Liquid nitrogen comes to our probe station in a transfer line with a 12.7 mm leg, and the exhaust leaves by a leg of the same size. Each leg slides into a long tube inside the station, warm at the coupling and cold at the far end. Please design this tube.

Datum: the floor of the warm seat, on the axis. The warm seat, in the coupling's head, is a 13.8 mm bore, 3 mm deep, with a 13 mm bore behind it. The cold end goes 3 mm deep into a cap with a 13.8 mm bore, whose floor is at 150.7 mm. Head and cap are 304. A vacuum jacket with a 22 mm bore surrounds the tube and must not touch it.

Nitrogen inside is at -196 °C and up to 0.5 bar over atmosphere. The coupling should stay near 20 °C, for its rubber seals and the user's hands. Both joints are permanent. Two per station, 120 a year.

Heat that runs along this tube cools the coupling and boils nitrogen, so the wall should be thin and the metal a poor conductor. I take seamless 304 tube, 14 mm outside and 13 mm inside. Its section is 21.2 mm², and the leak is about 21.2 × 0.015 × 216 / 151 = 0.5 W. A 1 mm wall would double that.

The 13 mm bore gives the 12.7 mm leg 0.15 mm all round and runs on from the head's bore. Outside, 4 mm of vacuum remain to the jacket.

Both ends are turned to 13.74 mm for vacuum brazing, which leaves a 0.06 mm gap in the 13.8 mm seats. The turned length is 4 mm for a 3 mm seat, so the end can reach the floor. Head and cap are also 304, so the gaps hold while the furnace heats.

The turned ends are the weakest place, with 0.37 mm of wall: 0.15 MPa × 6.5 / 0.37 = 2.6 MPa.

CAD program (FreeCAD, mm):

```python
"""Bayonet. Takes the 12.7 leg of the transfer line; the thin wall keeps the coupling warm."""

import math
import FreeCAD as App
import Part
from FreeCAD import Vector

BRAZE_GAP = 0.06  # on diameter, between a turned end and its bored seat
LOBE_ROOT = 216.5
LOBE_W = 95
SIDE = (LOBE_ROOT + LOBE_W / 2) / math.sqrt(2)  # centre to a recessed side
BOX_W = 56
JACKET_LAP = 9
BAYONET_D = 14
BAYONET_BORE = 13
BAYONET_SOCKET = 13.8
BAYONET_LAP = 3
JACKET_START = BOX_W / 2 - JACKET_LAP
BAYONET_SEAT = 17


def boss(d, start, end):
    return Part.makeCylinder(d / 2, end - start, Vector(0, 0, start))


outside = BAYONET_D
inside = BAYONET_BORE
length = SIDE - BAYONET_SEAT - JACKET_START
seat = BAYONET_SOCKET
lap = BAYONET_LAP

tube = boss(seat - BRAZE_GAP, 0, length)
tube = tube.fuse(boss(outside, lap + 1, length - lap - 1))
tube = tube.cut(Part.makeCylinder(inside / 2, length))

result = tube.removeSplitter()
Part.show(result)
```
